At a robot's wrist, tools bolt to a face to ISO 9409-1-50-4-M6: register Ø63, recess Ø31.5, four M6 on Ø50 from 45°, entering 8 mm, a 6 mm pin at 180°. Heights count from that face. The wrist's end is at 36, with a Ø72.06 socket 1.6 deep and, in its floor, eight M3 threads on Ø66 from 22.5° and a 3 mm dowel at 13°. Five millimetres below the wrist's end, a light ring of Ø72.4 bore needs a shoulder. A Ø58 board sits at 31 on 2.5 mm spacers, with four M2.5 screws on Ø49 from 67.5°; its lamps must shine outward at eight places, 45° apart from 0°. An M16 × 1.5 socket at 180° and M12 × 1 buttons at 90 and 270° face sideways at 19, reach 12 mm inward from radius 36, and plug in under the board. The wrist's gears give up to 36 Nm. IP54 applies; 2,000 a year.

Almost every surface is round and the ISO fits are tight, so I turn it from 6061 bar, mill the rest and anodise it.

The body is Ø76, with the shoulder for the light ring at 31 and a Ø72 collar above it that centres in the wrist. Inside, a ledge at 28.5 carries the board's spacers. Below it a room of Ø40, 17.5 mm deep, takes the folded leads of socket and buttons, and leaves a 5 mm web behind the recess.

Eight M3 × 30 screws come from the tool's side, with their heads sunk to 12.5. At 2 kN each they hold 8 × 2,000 × 0.15 × 0.033 = 79 Nm by friction, against 36. Their counterbores nick the register's edge in eight places, which is the price of a slim body. The lamp windows, 7 mm wide, are cut through the collar midway between the screws.

The part in build123d (millimetres):

```python
"""Tool flange. Z points to the wrist, and z = 0 is the seam of its last joint. The tool's face lies at z = -46, so the brief's heights are z + 46."""

import math
from typing import NamedTuple
from build123d import *

PITCH = {2: 0.4, 2.5: 0.45, 3: 0.5, 4: 0.7, 5: 0.8, 6: 1, 8: 1.25, 12: 1, 16: 1.5}  # M12 and M16 are the fine threads of round sockets
CLEAR = {2.5: 2.9, 3: 3.4, 4: 4.5, 5: 5.5, 6: 6.6, 8: 9}
DRILL_POINT = 140


class Ring(NamedTuple):
    """Places spaced evenly on a circle."""
    r: float
    count: int
    first: float = 0

    def spots(self, z=0.0, way=1):
        """Each place at height z, looking up (way = 1) or down."""
        return [Rot(0, 0, self.first + 360 * k / self.count) * Pos(self.r, 0, z) * Rot(90 - 90 * way, 0, 0) for k in range(self.count)]


class Holes(NamedTuple):
    """Like holes. The Z of each spot points out of the face that they enter."""
    kind: str  # drilled, reamed, tapped or milled
    d: float
    spots: list
    depth: float  # of the hole, fit or thread
    pilot: float = 0  # the drill before reamer or tap
    pilot_depth: float = 0
    sunk: tuple = ()  # a counterbore: across, deep


def clearance(m, spots, depth, sunk=()):
    return Holes("drilled", CLEAR[m], spots, depth, sunk=sunk)


def tapped(m, spots, engaged):
    """Blind, for a screw that enters so far."""
    depth = round(engaged + 1.6 * PITCH[m], 1)
    return Holes("tapped", m, spots, depth, m - PITCH[m], round(depth + 1.7 * PITCH[m], 1))


def reamed(d, spots, depth, blind=False):
    return Holes("reamed", d, spots, depth, round(d - 0.2, 1), depth + 0.8 if blind else 0)


TOOL_REACH = 100
SEAL_SQUEEZED = 1.5
SEAL_GAP = 0.25
LEAD = 0.5  # lead-in of pilots and seats
EDGE = 0.3  # a broken edge
BOND = 0.05
LOOSE = 0.3
DOWEL_D = 3
LINK_DOWEL = 8
DOWEL_FIT = 0.02  # a pin's hole is reamed so much under in one piece, and over in the other
DOWEL_TIGHT = DOWEL_D - DOWEL_FIT
BOARD_T = 1.6
SPACER_H = 2.5
BRAKE_FLOAT = 1
CODE_H = 5.1
CODE_AIR = 0.5
CODE_SHELF = 3
TUBE_FLAT = 0.35
READ_H = 1
PLATE_T = 2.5
BUSH_L = 2
LEAD_ANGLE = 215
SMALL_M = 2.5
TOOL_BOARD_SCREW = 8


class Socket(NamedTuple):
    """A keyed angle socket with its plug in it. The plug is 1.2 narrower and 0.6 lower."""
    width: float
    length: float
    height: float
    ways: int
    pitch: float
    pin_d: float
    rows: int = 1

    def lanes(self):
        across = self.ways // self.rows
        return [self.pitch * (k - (across - 1) / 2) for k in range(across)]

    def pins(self, place):
        return [place * Pos(row * self.pitch - 0.8 * self.length, y, BOARD_T) for row in range(self.rows) for y in self.lanes()]


SIGNAL = Socket(5.6, 11, 5, 4, 2, 0.8, 2)
TWIN = Socket(6, 8, 4.8, 2, 2, 0.8)
ARM_BUS, WRIST_BUS = Socket(12, 15, 5.6, 2, 5, 2), Socket(6.6, 12, 4.4, 2, 2.5, 1.1)


def beside(power, side=1):
    """From a bus socket to its signal socket."""
    return Pos(0, side * ((power.width + SIGNAL.width) / 2 + 0.5))


class Size:
    """The sizes of a joint, in two columns: large (J1 to J3) and small (J4 to J6)."""

    def __init__(j, name):
        by = lambda large, small: large if name == "Large" else small
        j.name = name

        # housing and cap
        j.r, j.wall = by(58, 41), by(4, 3.5)
        j.nose, j.tail, j.branch = by(73, 54), by(62, 48), by(65, 48)  # seam to branch axis, on to the cap; barrel axis to branch face
        j.blend = by((6.5, 10, 3.5), (6.5, 9, 5.5))  # along the branch, toward the seam, toward the cap
        j.end = j.nose + j.tail
        j.branch_face = Pos(j.branch, 0, j.nose) * Rot(0, 90, 0)
        j.disc_r, j.cap_ring = by(49, 32.5), Ring(by(54.6, 37.5), 4, 45)
        j.cap_bore, j.mouth_depth = by(50.25, 32.75), by(12, 9)
        j.lip_r = j.cap_bore + 1.75 - LOOSE
        j.pry_ring = Ring(j.lip_r + 3, 2, 90)
        j.o_ring = by(99, 64)
        j.bulkhead_r, j.bulkhead_t, j.window = by(38, 25.3), by(7, 5.5), by(24, 19)

        # the face by which two links join: pilot, screws and dowel
        j.pilot_r, j.pilot_h, j.link_t = by(45, 30), by(4, 3), by(12.5, 9)
        j.m, j.link_screw = by(4, 3), by(14, 10)
        j.link_ring = by(Ring(50.25, 10, 18), Ring(35, 8, 22.5))
        j.link_dowel = Ring(j.link_ring.r, 1, j.link_ring.first / 2)

        # output flange and cable tube
        j.flange_r, j.flange_t, j.hub_z = by(54.2, 38.1), by(6, 4.5), by(3.5, 2.5)
        j.mouth_r, j.groove_r = j.flange_r + SEAL_GAP, j.flange_r + SEAL_SQUEEZED
        j.boss_r, j.boss_z, j.tube_r, j.tube_bore = by(13, 8), by(-8, -6.5), by(9, 5), by(7.5, 4)
        j.bush_r, j.tube_z = j.tube_r + 0.5, j.boss_z + BUSH_L + 1
        j.hub_m, j.hub_screw, j.hub_ring = by(5, 3), by(16, 12), Ring(by(25, 12.25), 8)
        j.hub_pin, j.hub_pins, j.hub_o_ring = by((5, 12), (3, 8)), Ring(j.hub_ring.r, 2, 22.5), by(21, 13)
        j.hub_pin_z = j.hub_z - by(5.5, 4)  # both its holes are blind, so it can't work out

        # crossed-roller bearing
        j.race_bore, j.race_r, j.race_outer = by(10, 5.5), by(31, 16), by(42.5, 27.5)
        j.race_front, j.race_back, j.roller = by(10.5, 8), by(24.5, 18.5), 3.2  # the last is half a roller's diagonal

        # strain-wave gear and its case
        j.cup_boss_r, j.cup_boss_t, j.cup_r, j.cup_end = by(20, 12), by(6.5, 4), by(31.3, 17.8), by(54.5, 38.5)
        j.cup_z, j.cup_screw, j.cup_ring = j.race_back - 1.5, by(12, 8), Ring(by(15.2, 8.75), 9, 20)
        j.cup_pin, j.cup_pins = by((4, 12), (2, 8)), Ring(by(16.8, 10), 3)
        j.spline_r, j.spline_t, j.cam_hub = by(42.5, 25), by(10, 6), by(13, 10)
        j.tie_screw, j.tie_ring = by(50, 35), Ring(by(37.5, 22), by(16, 8))
        j.case_r, j.case_lip = j.race_outer + 2.5, 2.5
        j.gear_o_ring, j.gear_cord = by(66, 38), by(1, 0.6)
        j.gear_faces = ((j.race_back, -1), (j.cup_end - j.spline_t, 1), (j.cup_end, -1))  # the sealed faces, and the side that has the groove
        j.gear_dowel, j.spline_dowel = Ring(j.tie_ring.r, 1, 180 / j.tie_ring.count), j.spline_t + LINK_DOWEL

        # motor, casing and end shield
        j.casing_r, j.casing_floor, j.casing_end = by(46.5, 32), by(66.5, 47.5), by(99, 68.5)
        j.stator_r, j.stator_bore, j.stack_z, j.stack_h, j.turns_h = by(38, 25), by(25.5, 14), by(68.5, 51.8), by(24, 11), by(4, 3.5)
        j.turns_r, j.collar_w = by(36, 23.8), by(1, 2)  # the outside of the end turns; the collar that the rotor stops on
        j.stator_seat = j.stator_r + BOND  # bonded with toughened epoxy, so that the casing keeps its ground sizes
        j.shaft_r, j.shaft_bore, j.rotor_seat = by(12.5, 7.5), by(9.75, 5.5), by(14, 8.5)
        j.journal_r, j.flats = j.shaft_r - 0.5, by(22.5, 13)
        j.bearing, j.bearing_r, j.bearing_w, j.bearing_split = by("6805", "6802"), by(18.5, 12), by(7, 5), by(14.4, 8.95)
        j.seal_r, j.seal_w, j.land_r = by(16, 10.5), by(4, 3), by(15.3, 9.8)
        j.shield_back, j.shield_spigot, j.rear_bearing, j.spring_h = by(104, 73), by(2, 1.5), by(94.5, 65), 1.2
        j.seat_screw, j.seat_ring = by(20, 16), by(Ring(42.25, 12, 15), Ring(28.5, 8, 22.5))  # at 5.5 and 3 kN each, they hold 420 and 100 Nm by friction
        j.shield_ring, j.seat_dowel = Ring(j.seat_ring.r, 4, 2 * j.seat_ring.first), Ring(j.seat_ring.r, 1, 180)
        j.lead_z, j.lead_notch = by(94, 64.7), by(10, 8)

        # brake, encoders and boards
        j.brake_r, j.brake_h, j.brake_m, j.brake_screw = by(35, 24), by(12, 10.5), by(3, 2.5), by(20, 16)
        j.brake_ring = Ring(by(31, 20.75), 3, 60)
        j.brake_back = j.shield_back + j.brake_h
        j.disc_z = j.shield_back + BRAKE_FLOAT  # the hub's front; the shaft's flats begin at the end shield's back
        j.carrier_bore, j.carrier_r, j.carrier_h, j.carrier_floor = by(27, 17.3), j.brake_r + 0.5, CODE_H + CODE_AIR + READ_H, by(2, 1.5)
        j.code_split, j.code_r, j.code_seat = by(15.5, 11), by(25, 15.5), j.flats / 2 - 0.1
        j.shaft_end = j.brake_back + CODE_SHELF
        j.set_z = {"motor": j.brake_back + 1.7, "output": j.brake_back + CODE_H + 1.1}
        j.encoder_z = j.brake_back + j.carrier_h
        j.plate_z = j.encoder_z + BOARD_T
        j.tube_bearing, j.tube_seat, j.tube_bearing_r = by("6703", "6700"), by(8.5, 5), by(11.5, 7.5)
        j.tube_shoulder, j.tube_flat = j.shaft_end + CODE_AIR, j.tube_seat - TUBE_FLAT
        j.encoder_bore, j.code_hub_r = j.tube_bearing_r - 0.5, j.tube_bearing_r - 0.8
        j.plate_r, j.plate_boss, j.skirt_z = by(j.bulkhead_r - 0.15, 26), j.tube_bearing_r + 1.8, by(j.shield_back + 0.5, j.brake_back + 3)
        j.board_z = j.plate_z + PLATE_T + SPACER_H
        j.board_r, j.board_flat, j.lead_flat, j.board_bore = by(48.5, 31.5), by(41, 24.5), by(38, 26), j.tube_bore + 1.5
        j.board_ring = Ring(j.brake_ring.r, 3)
        j.header = by((-22, 16), (-15.5, 11))  # where the encoder board plugs into the drive board
        j.pad_at, j.pad_size = by((15.5, -22), (8.3, -16.8)), by((13, 20), (11.5, 14.5))  # under the bridges

        # sockets and wires
        j.wire, j.phase_wire, j.lane = by(3, 1.7), by(2, 1.4), by(3.3, 2.2)
        j.sway, j.waves = by((2.5, 6), (1.2, 8))  # the wires' slack in the cable tube
        j.throat, j.guide_r = j.tube_bore - EDGE, j.board_bore + 0.8
        j.tie_x = j.guide_r + 1.8
        j.power, j.motor = by(ARM_BUS, WRIST_BUS), by(Socket(12, 15, 5.6, 3, 3.5, 1.5), Socket(9, 12, 4.4, 3, 2.5, 1.1))
        j.drop_x, j.through_x, j.phase_x, j.phase_y = by(46, 28.5), by(51.5, 36.2), by(48.2, 33.6), by(-12, -9.5)
        centre, branch = Pos(by(-24, -16), by(2.5, 2.3)), Pos(by(23, 12), by(16, 12.5)) * Rot(0, 0, -25)
        j.sockets = {  # the wires' end of each mated plug, looking the way the wires leave; each plug has its length free to be drawn
            "centre power": (j.power, centre), "centre signal": (SIGNAL, centre * beside(j.power, -1)),
            "branch power": (j.power, branch), "branch signal": (SIGNAL, branch * beside(j.power)),
            "motor": (j.motor, Pos(by(19, 10), by(-18, -14))),
            "brake": (TWIN, Rot(0, 0, LEAD_ANGLE) * Pos(j.lead_flat - by(3, 2), 0)),
            **by({"wrist power": (WRIST_BUS, Pos(-20, 11) * Rot(0, 0, -90))}, {}),  # fused; the wrist's thin leads fit no other socket of J3's board
        }


SMALL = Size("Small")
TOOL_FACE = SMALL.nose - TOOL_REACH
LIGHT_Z = -15
TOOL_R = 38
REGISTER_R, REGISTER_H, RECESS_R = 31.5, 6, 15.75
ISO_M, ISO_RING, ISO_PIN_D, ISO_PIN_DEEP = 6, Ring(25, 4, 45), 6, 6
ISO_PIN = Ring(ISO_RING.r, 1, 180)
TOOL_RING = Ring(33, 8, 22.5)
TOOL_SCREW_SEAT = -33.5
PORT_Z = -27
PORT_SEAT = 36
PORT_THREAD = 8
PORT_ANGLES = (180, 90, 270)
SOCKET_M = 16
BUTTON_M = 12
COLLAR_R, COLLAR_BORE, COLLAR_Z, TOOL_ROOM_R, TOOL_FLOOR = 36, 29.5, -8.4, 20, -35
TOOL_PIN = Ring(TOOL_RING.r, 1, 13)
LAMPS, WINDOW_W, WINDOW_Z = Ring(26.5, 8), 7, -14
TOOL_BOARD_Z = -15
TOOL_BOARD_RING = Ring(24.5, 4, 67.5)
TOOL_LEDGE = TOOL_BOARD_Z - SPACER_H
GRIPPER_SEAT = 12
GRIPPER_SCREW = 20


def section(points, corner=chamfer, plane=Plane.XZ):
    """A half section to revolve. A point is (r, z), or (r, z, size) with its corner chamfered or rounded."""
    with BuildSketch() as sketch:
        Polygon(*[p[:2] for p in points], align=None)
        for r, z, size in (p for p in points if len(p) == 3):
            corner(sketch.vertices().sort_by_distance((r, z, 0))[0], size)
    return plane * sketch.sketch


def drill(*groups):
    """Cuts holes in the piece that is being built."""
    for h in groups:
        blind = h.pilot_depth or h.kind == "milled"
        end = -h.depth if blind else -h.depth - 0.01
        points = [(0, 0), (h.sunk[0] / 2, 0), (h.sunk[0] / 2, -h.sunk[1]), (h.d / 2, -h.sunk[1])] if h.sunk else [(0, 0), (h.d / 2, 0)]
        points.append((h.d / 2, end))
        if h.pilot_depth:
            tip = h.pilot_depth + h.pilot / 2 / math.tan(math.radians(DRILL_POINT / 2))
            points += [(h.pilot / 2, end), (h.pilot / 2, -h.pilot_depth), (0, -tip)]
        else:
            points.append((0, end))
        cutter = Solid.revolve(section(points).face(), 360, Axis.Z)
        add([spot * cutter for spot in h.spots], mode=Mode.SUBTRACT)


def tool_flange_section():
    """Face, register and recess to ISO 9409-1-50-4-M6."""
    step = TOOL_FACE + REGISTER_H
    return [(0, step), (RECESS_R, step), (RECESS_R, TOOL_FACE, LEAD), (REGISTER_R, TOOL_FACE, LEAD), (REGISTER_R, step), (TOOL_R, step, LEAD), (TOOL_R, LIGHT_Z, EDGE), (COLLAR_R, LIGHT_Z),
            (COLLAR_R, COLLAR_Z, EDGE), (COLLAR_BORE, COLLAR_Z, EDGE), (COLLAR_BORE, TOOL_LEDGE), (TOOL_ROOM_R, TOOL_LEDGE, EDGE), (TOOL_ROOM_R, TOOL_FLOOR), (0, TOOL_FLOOR)]


PORTS = [Rot(0, 0, angle) * Pos(PORT_SEAT, 0, PORT_Z) * Rot(0, 90, 0) for angle in PORT_ANGLES]


def tool_flange_holes():
    return {"face": [clearance(SMALL.m, TOOL_RING.spots(TOOL_FACE, -1), COLLAR_Z - TOOL_FACE, (6, TOOL_SCREW_SEAT - TOOL_FACE)), tapped(ISO_M, ISO_RING.spots(TOOL_FACE, -1), GRIPPER_SCREW - GRIPPER_SEAT),
                     reamed(ISO_PIN_D, ISO_PIN.spots(TOOL_FACE, -1), ISO_PIN_DEEP, True)],
            "back": [tapped(SMALL_M, TOOL_BOARD_RING.spots(TOOL_LEDGE), TOOL_BOARD_SCREW - BOARD_T - SPACER_H), reamed(DOWEL_TIGHT, TOOL_PIN.spots(COLLAR_Z), LINK_DOWEL / 2, True)],
            **{f"port {k}": [Holes("milled", m + 3, [port * Pos(0, 0, 3)], 3), Holes("tapped", m, [port], PORT_THREAD + 1.6 * PITCH[m], m - PITCH[m], 18)]
               for k, (port, m) in enumerate(zip(PORTS, (SOCKET_M, BUTTON_M, BUTTON_M)), 1)}}


with BuildPart() as flange:
    revolve(section(tool_flange_section()), Axis.Z)
    with Locations(*LAMPS.spots(WINDOW_Z)):  # the lamps' windows
        Box(COLLAR_R, WINDOW_W, COLLAR_Z - WINDOW_Z, align=(Align.MIN, Align.CENTER, Align.MIN), mode=Mode.SUBTRACT)
    for holes in tool_flange_holes().values():
        drill(*holes)

result = flange.part
```
